To keep a hoist from striking the crane's column, this piece stops its trolley near the inner end of an I-beam and must be easy to move along it to suit other hoists. It hangs from the top flange, 6.3 mm thick, by two M8 x 20 bolts with washers in a row of 9 mm holes, 55 mm apart and 18 mm from the web's centre; 78 mm below the flange's underside, level with the centre of a 60 mm wheel, it holds a 25 mm rubber buffer with an M6 x 18 stud, facing outward, and must stand a 2 kN push there. There is 108 mm between the flanges, the web is 4.4 mm thick, and 300 are made a year.

The push acts 78 mm below the bolts and tries to tip the stop, so it needs a long head as well as a leg. I laser-cut both as one L from 15.88 mm S355 plate and set it on edge under the flange.

The head spans two holes of the row and points outward, over the wheel. It is 25 mm deep, so the wheel passes 23 mm below it. Tipping about the leg's inner edge loads the outer bolt with 2 kN x 78 / 67.5 = 2.3 kN.

The leg is 25 mm wide and 100 mm long, which leaves 8 mm above the lower flange. Just below the head it bends with 2 kN x 53 mm / 1654 mm³ = 64 MPa, and a 12 mm radius eases the corner. The M8 threads are tapped into the plate's edge from above, so the bolts come out from the top and the stop moves along without loose nuts. The M6 thread takes the buffer's stud.

The model, in CadQuery:

```python
"""Inner stop."""

import cadquery as cq

BRACKET_T = 15.88
INNER_STOP_PITCH = 55
INNER_STOP_BOLT_D = 8
INNER_STOP_TAP_L = 16
INNER_STOP_DRILL_L = 20
INNER_STOP_W = 25  # of its leg, and of the head under which the wheel runs
INNER_STOP_H = 100
INNER_STOP_R = 12
INNER_STOP_EDGE = 2
BUFFER_DROP = 78  # under the top flange: the middle of a 60 wheel
BUFFER_STUD = (6, 18)  # thread, long
BUFFER_TAP_L = 20
PITCH = {4: 0.7, 5: 0.8, 6: 1, 8: 1.25, 10: 1.5, 12: 1.75, 16: 2}  # ISO 261, coarse


def core(d):
    """The tapping drill of a coarse thread."""
    return round(d - PITCH[d], 1)


BUFFER_SEAT = cq.Plane(
    origin=(-INNER_STOP_W / 2, -BUFFER_DROP, BRACKET_T / 2), xDir=(0, 1, 0), normal=(-1, 0, 0)
)  # on the inner stop

# The head is bolted under the top flange; the leg carries the buffer that the trolley's wheel meets
throat = (-INNER_STOP_W / 2, -INNER_STOP_W)
stop = (
    cq.Workplane("XY")
    .polyline(
        [
            (INNER_STOP_W / 2, 0),
            (-INNER_STOP_PITCH - INNER_STOP_W / 2, 0),
            (-INNER_STOP_PITCH - INNER_STOP_W / 2, -INNER_STOP_W),
            throat,
            (-INNER_STOP_W / 2, -INNER_STOP_H),
            (INNER_STOP_W / 2, -INNER_STOP_H),
        ]
    )
    .close()
    .extrude(BRACKET_T)
    .edges("|Z")
    .edges("<X or >X or <Y")
    .fillet(INNER_STOP_EDGE)
    .edges("|Z")
    .edges(cq.selectors.NearestToPointSelector((*throat, BRACKET_T / 2)))
    .fillet(INNER_STOP_R)
)

bolts = [(0, 0), (0, -INNER_STOP_PITCH)]
stop = (
    stop.copyWorkplane(cq.Workplane("ZX", origin=(0, 0, BRACKET_T / 2)))
    .pushPoints(bolts)
    .hole(core(INNER_STOP_BOLT_D), INNER_STOP_DRILL_L)
    .pushPoints(bolts)
    .hole(INNER_STOP_BOLT_D, INNER_STOP_TAP_L)
)

stop = (
    stop.copyWorkplane(cq.Workplane(BUFFER_SEAT))
    .pushPoints([(0, 0)])
    .hole(core(BUFFER_STUD[0]))
    .pushPoints([(0, 0)])
    .hole(BUFFER_STUD[0], BUFFER_TAP_L)
)

result = stop
```
